A pick-and-place robot lifts parts of up to 19 g by a flat spot, sealing on a 4 mm circle at 60 kPa of vacuum, and this is the piece that touches them. It must take up 1.5 mm of height difference with a push under 0.5 N, follow an 8° slope and spring back. It hangs from a metal stem under a flat face 6.6 mm across. Measured down from that face, the stem is 4 mm across for 1.5 mm, then 5 mm across, and narrows at 30° to its axis to a 2.8 mm tip at 3.8 mm, where a 1.8 mm air hole opens. The piece goes on and comes off by hand, and must hold against 0.75 N. Its lower edge may hang up to 12 mm below the face. White 6 mm cups share the spares drawer and must not be confused with it. The air is dry and indoors; 30,000 are needed a year.

Stroke, tilt and spring-back in one piece call for a bellows in soft rubber: silicone of 45 Shore A, compression moulded and pigmented black to stand apart from the white cups.

One fold, 4.5 mm across, sits between waists of 2.9 and 2.8 mm over a flared lip. Waists and flanks are 0.32 to 0.52 mm thick, so they bend at a low push, and the throat is 1.9 mm when free, a little wider than the air hole. The lip thins to a 0.2 mm rim whose 0.1 mm land touches first.

The collar is 7 mm across. Inside it a bead of 3.7 mm bore grips the 4 mm neck, and at 1.7 mm long it is squeezed 12 % into the 1.5 mm gap, which seals without glue. A 4.7 mm pocket grips the head. A 0.4 mm chamfer at the mouth guides the stem in. Overall height is 8.4 mm.

To leave the mould, the lip end stretches 74 % over the fold's core (3.4 over 1.95 mm).

CAD program (CadQuery, mm):

```python
"""Black cup. z = 0 is the lip's sealing land and z points up; the stem's flat face lies on the collar at z = 8.4."""

from math import asin, atan2, cos, hypot, sin
import cadquery as cq

NECK_D, NECK_L = 4, 1.5  # one stem for both cups
HEAD_D = 5
HEAD_BACK_R = 0.2
ROOT_R = 0.2  # the bead's lower edge, where the stem's neck meets its head
CUP_H, COLLAR_D = 8.4, 7  # as moulded; on the stem the collar swells by up to 0.4
COLLAR_R = 0.5  # collar into its cone
RIM_H = 0.2  # the lip tapers to this edge
LIP_LAND = 0.1  # touches first; the seal spreads inward from it
SOCKET_GRIP = 0.3  # the socket is moulded so much smaller across than the stem, and stretches over it
BEAD_SQUEEZE = 0.2  # the bead is so much longer than the neck: 12 % between flange and head, which seals
SOCKET_LEAD = 0.4  # chamfer at the socket's mouth
POCKET_L = 0.6  # grips the head under the bead
CUP_4 = dict(
    lip_d=4.5, crest_z=1.8, crest_h=0.3, collar_z=4.3,
    low_waist=(2.9, 0.95, 0.35), top_waist=(2.8, 2.7, 0.4),
    low_bore=(1.95, 0.9, 0.7), crest_bore=(3.4, 1.8, 0.2), top_bore=(1.9, 2.75, 0.75), root=(5.5, 4.8, 0.7),
)


def section(points, rounded):
    """A closed half section, with each (corner, radius) in rounded filleted."""
    sketch = cq.Sketch().polygon([*points, points[0]])
    for corner, radius in rounded:
        sketch = sketch.vertices(cq.selectors.NearestToPointSelector(corner)).fillet(radius).reset()
    return sketch


def waist(diameter, z, radius):
    """Centre and radius of a round that is narrowest at this diameter; the outline turns clockwise there."""
    return (diameter / 2 + radius, z), -radius


def bulge(diameter, z, radius):
    """Centre and radius of a round that is widest at this diameter."""
    return (diameter / 2 - radius, z), radius


def flank_corners(start, rounds, end):
    """Where the straight flanks meet that run from start to end and touch each of these rounds."""
    stations = [(start, 0), *rounds, (end, 0)]
    flanks = []  # each flank's outward normal and its distance from the origin
    for ((x, z), radius), ((next_x, next_z), next_radius) in zip(stations, stations[1:]):
        dx, dz = next_x - x, next_z - z
        way = atan2(dz, dx) + asin((radius - next_radius) / hypot(dx, dz))
        nx, nz = sin(way), -cos(way)
        flanks.append((nx, nz, nx * x + nz * z + radius))
    meets = []
    for (ax, az, a), (bx, bz, b) in zip(flanks, flanks[1:]):
        det = ax * bz - bx * az
        meets.append(((a * bz - b * az) / det, (ax * b - bx * a) / det))
    return meets


def cup_outside(cup):
    """Half section of lip, fold and collar."""
    lip_r = cup["lip_d"] / 2
    rim, collar = (lip_r, RIM_H), (COLLAR_D / 2, cup["collar_z"])
    crest_low, crest_top = [(lip_r, cup["crest_z"] + side * cup["crest_h"] / 2) for side in (-1, 1)]
    [low] = flank_corners(rim, [waist(*cup["low_waist"])], crest_low)
    [top] = flank_corners(crest_top, [waist(*cup["top_waist"])], collar)
    return section(
        [(0, 0), (lip_r, 0), rim, low, crest_low, crest_top, top, collar, (COLLAR_D / 2, CUP_H), (0, CUP_H)],
        [(low, cup["low_waist"][2]), (top, cup["top_waist"][2]), (collar, COLLAR_R)],
    )


def cup_hollow(cup):
    """Half section of the inside as moulded: the bellows, a pocket for the stem's head and a bead for its neck."""
    neck_r, head_r = (NECK_D - SOCKET_GRIP) / 2, (HEAD_D - SOCKET_GRIP) / 2
    bead_z = CUP_H - NECK_L - BEAD_SQUEEZE
    seal, pocket = (cup["lip_d"] / 2 - LIP_LAND, 0), (head_r, bead_z - POCKET_L)
    rounds = [waist(*cup["low_bore"]), bulge(*cup["crest_bore"]), waist(*cup["top_bore"]), bulge(*cup["root"])]
    folds = flank_corners(seal, rounds, pocket)
    back, bead = (head_r, bead_z), (neck_r, bead_z)
    mouth = [(neck_r, CUP_H - SOCKET_LEAD), (neck_r + SOCKET_LEAD, CUP_H)]
    return section(
        [(0, 0), seal, *folds, pocket, back, bead, *mouth, (0, CUP_H)],
        [
            *((fold, abs(radius)) for fold, (_, radius) in zip(folds, rounds)),
            (back, HEAD_BACK_R),
            (bead, ROOT_R),
        ],
    )


cup = CUP_4

outside = cq.Workplane("XZ").placeSketch(cup_outside(cup)).revolve(360, (0, 0, 0), (0, 1, 0))
hollow = cq.Workplane("XZ").placeSketch(cup_hollow(cup)).revolve(360, (0, 0, 0), (0, 1, 0))

result = outside.cut(hollow)
```
